- Drives the water jet of a pool cleaner. Each cleaner has two, one per pump: 80,000 a year.
- Datum: the motor's front face, z outward along the shaft.
- Shaft: 4 mm, with a flat 1.5 mm from its axis beyond z 24. The flat runs out in a ramp toward the motor, at z 23.1. At z 31 the shaft steps down to an M3 thread; a lock nut tightens on that shoulder.
- Seal housing ends at z 14.5.
- Duct: bore 51.8 mm from z 21.5 to 30.
- Duty: 4,800 rpm at 25 mN m, clockwise seen from the outlet, pushing water away from the motor. Thrust on the shaft is about 7 N.
- The outlet's window is only about 800 mm².
- Chlorinated water with fine sand; 90 minutes per charge.

The outlet's window is about 40% of the propeller's disc, so the pump needs pressure more than flow. That calls for a fine pitch, here 13 mm on a diameter of 50 mm. The gap to the duct is 0.9 mm.

Glass-filled polypropylene is stiff, cheap and indifferent to chlorine. Three blades of 60 degrees leave equal gaps between them, so none hides another and a plain two-part injection mould can form them. Each blade has a flat face toward the outlet and a curved back. It thins from 2.2 mm at the hub to 0.9 mm at the tip, with 0.5 mm edges.

The hub is 10 mm across and runs from z 15.5, 1 mm clear of the seals, to 31. Its bore copies the shaft's flat, which drives it, and the ramp, which takes the thrust. The nut seats on the shaft's shoulder, so it keeps the hub on without crushing it.

The model, in FreeCAD:

```python
"""Propeller. A fine pitch suits the narrow outlet. Each blade has a flat face toward the outlet and a curved back toward the motor."""

import math
import FreeCAD as App
import Part
from FreeCAD import Vector

DRAFT = 1
SHAFT_D = 4
SHAFT_L = 36.5
SHAFT_FLAT = 1.5
SHAFT_RAMP = 0.9
PROP_D, PROP_PITCH, BLADES, BLADE_ARC, BLADE_ROOT, BLADE_Z = 50, 13, 3, 60, 18.5, 25.5
BLADE_T, BLADE_TIP, BLADE_EDGE = 2.2, 0.9, 0.5  # thickness at the hub, at the tip and along both edges
HUB_D, HUB_START, HUB_SEAT, HUB_END = 10, 15.5, 24, 31
Z = Vector(0, 0, 1)


def polar(r, turn, z=0):
    return Vector(r * math.cos(math.radians(turn)), r * math.sin(math.radians(turn)), z)


def lean(length, draft=DRAFT):
    return abs(length) * math.tan(math.radians(draft))


def boss(d, tip, root):
    """A round boss or cored hole along z: d across at the tip, growing toward the root."""
    radii = (d / 2, d / 2 + lean(root - tip))
    return Part.makeCone(*(radii if tip < root else radii[::-1]), abs(root - tip), Vector(0, 0, min(tip, root)))


def blade_crown(r, turn):
    """How far a blade's back stands out beyond its edges, at this radius and angle from its middle."""
    thickness = BLADE_T + (BLADE_TIP - BLADE_T) * (2 * r - HUB_D) / (PROP_D - HUB_D)
    return (thickness - BLADE_EDGE) * (1 - (2 * turn / BLADE_ARC) ** 2)


def helicoid(inner, outer, low, high, beyond, crowned=False):
    """A radial section, from low to high about the blade's edges, screwed through the blade's arc and so many degrees beyond."""
    sections = []
    for k in range(-3, 4):
        turn = (BLADE_ARC / 2 + beyond) * k / 3
        z = BLADE_Z + PROP_PITCH * turn / 360
        back = [(r, low - blade_crown(r, turn) if crowned else low) for r in (inner, outer)]
        points = [polar(r, turn, z + h) for r, h in (*back, (outer, high), (inner, high))]
        sections.append(Part.makePolygon(points + points[:1]))
    return Part.makeLoft(sections, True, False, False, 8)


def shaft_flat(play=0):
    """What is milled off the motor's shaft: a flat that runs out in a ramp of 30 degrees, over which the seals' lips ride."""
    x, rise = SHAFT_FLAT + play, SHAFT_D / 2 - SHAFT_FLAT
    outline = [(x, SHAFT_L), (x, HUB_SEAT), (x + 2 * rise, HUB_SEAT - 2 * SHAFT_RAMP), (x + 2 * rise, SHAFT_L)]
    points = [Vector(px, -SHAFT_D, pz) for px, pz in outline]
    return Part.Face(Part.makePolygon(points + points[:1])).extrude(Vector(0, 2 * SHAFT_D, 0))


# a sector with its two outer corners rounded
corner_r, half = 7, BLADE_ARC / 2
centre_r = PROP_D / 2 - corner_r
centre_turn = half - math.degrees(math.asin(corner_r / centre_r))
straight = math.sqrt(centre_r ** 2 - corner_r ** 2)
(a, b, c), (d, e, f) = [
    (
        polar(straight, side * half),
        polar(centre_r, side * centre_turn) + polar(corner_r, side * (centre_turn + half + 90) / 2),
        polar(PROP_D / 2, side * centre_turn),
    )
    for side in (-1, 1)
]
paddle = Part.Face(Part.Wire([
    Part.LineSegment(Vector(), a).toShape(),
    Part.Arc(a, b, c).toShape(),
    Part.Arc(c, polar(PROP_D / 2, 0), f).toShape(),
    Part.Arc(f, e, d).toShape(),
    Part.LineSegment(d, Vector()).toShape(),
]))
blade = helicoid(HUB_D / 2 - 1, PROP_D / 2 + 1, -BLADE_EDGE / 2, BLADE_EDGE / 2, 1, crowned=True)
blade = blade.common(paddle.extrude(Vector(0, 0, 40)))

# under each blade the hub is drafted the other way, for the core
foot = boss(HUB_D + 0.3, BLADE_ROOT, HUB_END).rotated(Vector(), Z, 180)  # keeps the cone's seam off the foot
foot = foot.common(helicoid(HUB_D / 2 - 1.5, HUB_D, -16, 0.1, 4))

# its flat drives the hub, and the ramp takes the 7 N of thrust
bore = boss(SHAFT_D + 0.1, HUB_SEAT, HUB_START)
bore = bore.fuse(Part.makeCylinder((SHAFT_D + 0.1) / 2, HUB_END - HUB_SEAT, Vector(0, 0, HUB_SEAT)))
bore = bore.cut(shaft_flat(0.05))

propeller = boss(HUB_D - 2 * lean(BLADE_ROOT - HUB_START), HUB_START, BLADE_ROOT)
propeller = propeller.fuse(boss(HUB_D - 2 * lean(HUB_END - BLADE_ROOT), HUB_END, BLADE_ROOT))
footed_blade = blade.fuse(foot)
propeller = propeller.fuse([footed_blade.rotated(Vector(), Z, 360 * k / BLADES) for k in range(BLADES)])
propeller = propeller.cut(bore).removeSplitter()

result = propeller
Part.show(result)
```
